Design the roof of a linear axis. It must bridge the slider's whole travel, because the slider's arms come out on both sides beneath it.

Datum: the cover's motor end X0, its seats Z0, centre Y0. It is 701.5 mm long and rests on an end cap up to X11, on a housing from X60 to X107 and on a block from X680. M4 screws enter these at X6.5, X98.5 and X695, Y±11.

The slider runs between X114 and X664. Its deck lies at Z-8.5, but within Y±13 it is lowered to Z-13.5, rising to the deck at Y±18. Two upright wings have their inner faces at Y±35 and rise to Z6.5; the cover should not stand above them. A hand pressing down with 200 N at mid-span must not bring cover and slider together. Dry indoor use, visible surface, 1,500 a year.

Stiffness over the span decides this part. From screw to screw it is 596.5 mm, and the gap to the slider is only a few millimetres.

An extrusion in 6063-T6 puts metal where it counts at little extra work. The roof is 2 mm thick with skirts 5 mm wide that reach Z-5.5. That alone gives about 860 mm⁴ and would sag some 15 mm. So I use the lowered middle of the deck: a T-shaped spine hangs there, with a 3 mm web and a foot 24 x 2.5 mm down to Z-10. The section rises to about 4,600 mm⁴, and 200 N bends it by 200 x 596.5³/(48 x 70,000 x 4,600) = 2.7 mm, at about 50 MPa.

The skirts clear the deck by 3 mm and the spine clears the trough by 3.5 mm, so the margin is thin. A hand near one edge also twists the cover; that case is to be tested.

The spine is milled away at both ends, where the cover lies on its seats. At 64 mm wide it leaves 3 mm to each wing.

CAD program (build123d, mm):

```python
"""Top cover. The solid starts at x = 0, its motor end, and its seats lie at z = 91.5; the constants for places along x count from 3 mm before that end."""

from build123d import *

LENGTH = 709
FAR_CAP_L = 4
BODY_END = LENGTH - FAR_CAP_L
CLEAR = {2.5: 2.9, 3: 3.4, 4: 4.5, 5: 5.5, 6: 6.6}  # ISO 273 medium
PLAY = 0.5  # left where sawn, extruded, moulded or stacked sizes meet
COVER_T, TIP_R = 2, 0.5
CAP_TOP_SCREW_X = 9.5
HOUSING_SCREW_X = 101.5
FAR_SCREW_X = 698
TOP_X = 3
TOP_L = BODY_END - PLAY - TOP_X
TOP_Y, TOP_Z, TOP_EDGE_R, SKIRT_Z = 32, 93.5, 3, 86
SKIRT_T = 5
SPINE_W, SPINE_T, SPINE_WEB, SPINE_Z = 24, 2.5, 3, 81.5  # a T under the roof: a hand of 200 N bends the cover 2.8 mm at most
SPINE_X, SPINE_END = 113, 680  # it is milled away where the cover lies on cap and blocks
BAND_Y, CREST_Y, CREST_Z = 16, 18, 95  # sunk middle band between two crests
ROOF_Z = TOP_Z - COVER_T
TOP_SCREW_Y = 11
TOP_SCREWS_X = (CAP_TOP_SCREW_X, HOUSING_SCREW_X, FAR_SCREW_X)
RIGHT = (1, 0, 0)
SIDES = (-1, 1)


def outline(corners):
    """A closed outline through corners (u, v) or (u, v, radius)."""
    with BuildSketch() as sketch:
        with BuildLine():
            Polyline([c[:2] for c in corners], close=True)
        make_face()
        for u, v, radius in (c for c in corners if len(c) == 3):
            fillet(sketch.vertices().sort_by_distance((u, v, 0))[0], radius)
    return sketch.sketch


def both_sides(half):
    return half + [(-c[0], *c[1:]) for c in reversed(half)]


def turned(profile):
    """A solid of revolution about z from corners (r, z)."""
    with BuildPart() as part:
        revolve(Plane.XZ * outline(profile), Axis.Z)
    return part.part


def bored(places, d, depth, mouth=0.0):
    """Flat-bottomed or through holes, with a chamfer at the mouth."""
    rim = [(d / 2 + mouth, 0), (d / 2, -mouth)] if mouth else [(d / 2, 0)]
    tool = turned([(0, 0), *rim, (d / 2, -depth), (0, -depth)])
    with Locations(*places):
        add(tool, mode=Mode.SUBTRACT)


def top_cover_section():
    shift, foot = COVER_T / 3, SPINE_Z + SPINE_T  # shift keeps the wall even on the slope
    spine = [(SPINE_W / 2, SPINE_Z, TIP_R), (SPINE_W / 2, foot, TIP_R), (SPINE_WEB / 2, foot, 1), (SPINE_WEB / 2, ROOF_Z, 1)]
    right = [(BAND_Y + shift, ROOF_Z, 1), (CREST_Y + shift, CREST_Z - COVER_T, 1), (TOP_Y - SKIRT_T, ROOF_Z + PLAY, COVER_T), (TOP_Y - SKIRT_T, SKIRT_Z, TIP_R),
             (TOP_Y, SKIRT_Z, TIP_R), (TOP_Y, TOP_Z, TOP_EDGE_R), (CREST_Y, CREST_Z, 1), (BAND_Y, TOP_Z, 1)]
    return outline(both_sides(spine + right))


with BuildPart() as cover:
    extrude(Plane.YZ * top_cover_section(), TOP_L, dir=RIGHT)
    for x, side in ((SPINE_X, Align.MAX), (SPINE_END, Align.MIN)):
        with Locations((x - TOP_X, 0, ROOF_Z)):
            Box(TOP_L, 2 * BAND_Y, ROOF_Z - SPINE_Z, align=(side, Align.CENTER, Align.MAX), mode=Mode.SUBTRACT)
    bored([(x - TOP_X, s * TOP_SCREW_Y, TOP_Z) for x in TOP_SCREWS_X for s in SIDES], CLEAR[4], COVER_T)

result = cover.part
```
